- Trim ring round the hub of a toy car's wheel; 400,000 a year.
- It goes on last, by hand, in one push. A child must not get it off: aim for a 90 N pull.
- Datum: the wheel's flat outer land, z outward. The land is 53 mm across, round a dish 42 mm across.
- In the dish is a ledge, its top at z = -3.4 and its underside at -4.8.
- Six slots go through the ledge, 60° apart, each 4.8 mm wide and open from radius 18.2 to 20.0.
- It may stand up to 2 mm above the land, as it sets the car's width.
- Scuffed on walls and dropped from 1 m.

With six slots ready in the ledge, the ring can clip itself in place, but it needs adhesive to stay there. It is a flat band 50 mm across with a 42.6 mm bore, just clear of the dish, and only 1 mm thick because it adds to the car's width.

Six tabs reach inward and turn down as legs, 4.5 mm wide and about 1.1 thick. Each ends in a barb that hooks 0.35 mm under the ledge, with 0.1 mm to spare in height. To pass the slot a leg bends outward by that 0.35 mm over some 4.9 mm. The strain is 1.5 × 1.1 × 0.35 / 4.9² = 2.4 %, which ABS takes once. The barbs slope on the way in and are square on the way out.

A 90 N pull shared by all six is 90 / (6 × 0.35 × 4.3) = 10 MPa on the barbs, where the legs have tapered to 4.3 mm. ABS bears that, but the barbs let go long before. The pull acts on the band, 5.1 mm outside them, so the thin band rolls and swings them outward, off the ledge. They hang 5.4 mm below its middle and are free at 0.35 / 5.4 = 0.065 rad. With 2200 MPa for ABS that takes 2π × 2200 × 1³ × ln(25 / 21.3) / 12 × 0.065 = 12 N mm, or 12 / 5.1 = 2.4 N. With friction it is some 3 N, against the 90 N asked.

So the barbs alone fail the pull, and the 3.7 mm wide band is bonded to the land all round, with a two-part polyurethane adhesive for ABS and the wheel's polycarbonate. The adhesive is laid on the land first. The ring still goes on in one push: the barbs hold it while the bond sets, and their 0.1 mm to spare takes the film. Over the band's 538 mm², 90 N is 0.17 MPa, or 1 MPa if a sixth of it takes the whole pull; such a bond holds several. A fingernail at one tab loads less of the bond and fewer barbs, so the pull must be tested.

The part in CadQuery (millimetres):

```python
"""Hub ring. It lies on the outer plate at z = 0; each tab runs on as a leg that snaps under the dish's ledge.
The band is bonded to the plate all round, and the legs hold it while the bond sets."""

import cadquery as cq

RIDGE_Z, SKIRT_T = 22, 1.9
PLATE_Z = RIDGE_Z + SKIRT_T
DISH_WALL = 1.4
LEDGE_Z = 20.5
RING_D, RING_BORE, RING_T, RING_TABS, RING_TAB_W = 50, 42.6, 1, 6, 4.5
RING_LEG_R, RING_BARB = (18.3, 19.3), 0.35

RING_CATCH = LEDGE_Z - DISH_WALL - 0.1 - PLATE_Z - 0.01

inner, outer = RING_LEG_R
slab = (
    cq.Workplane("YX", origin=(20, 0, RING_T))
    .rect(RING_TAB_W, 20)
    .extrude(RING_T - RING_CATCH + 3, taper=0.8)
)
leg = (
    cq.Workplane("XZ")
    .polyline([
        (RING_BORE / 2 + 1, 0), (RING_BORE / 2 + 1, RING_T), (inner + 0.2, RING_T), (inner, RING_CATCH), (inner - RING_BARB - 0.1, RING_CATCH),
        (inner - RING_BARB - 0.1, RING_CATCH - 0.4), (inner + 0.2, RING_CATCH - 1.5), (outer, RING_CATCH - 1.5), (outer + 0.25, 0),
    ])
    .close()
    .extrude(RING_TAB_W / 2, both=True)
    .intersect(slab)
)

part = (
    cq.Workplane("XZ")
    .polyline([(RING_BORE / 2, 0), (RING_D / 2, 0), (RING_D / 2 - 0.05, RING_T), (RING_BORE / 2 + 0.1, RING_T)])
    .close()
    .revolve(360, (0, 0, 0), (0, 1, 0))
)
for i in range(RING_TABS):
    part = part.union(leg.rotate((0, 0, 0), (0, 0, 1), i * 360 / RING_TABS))

result = part
```
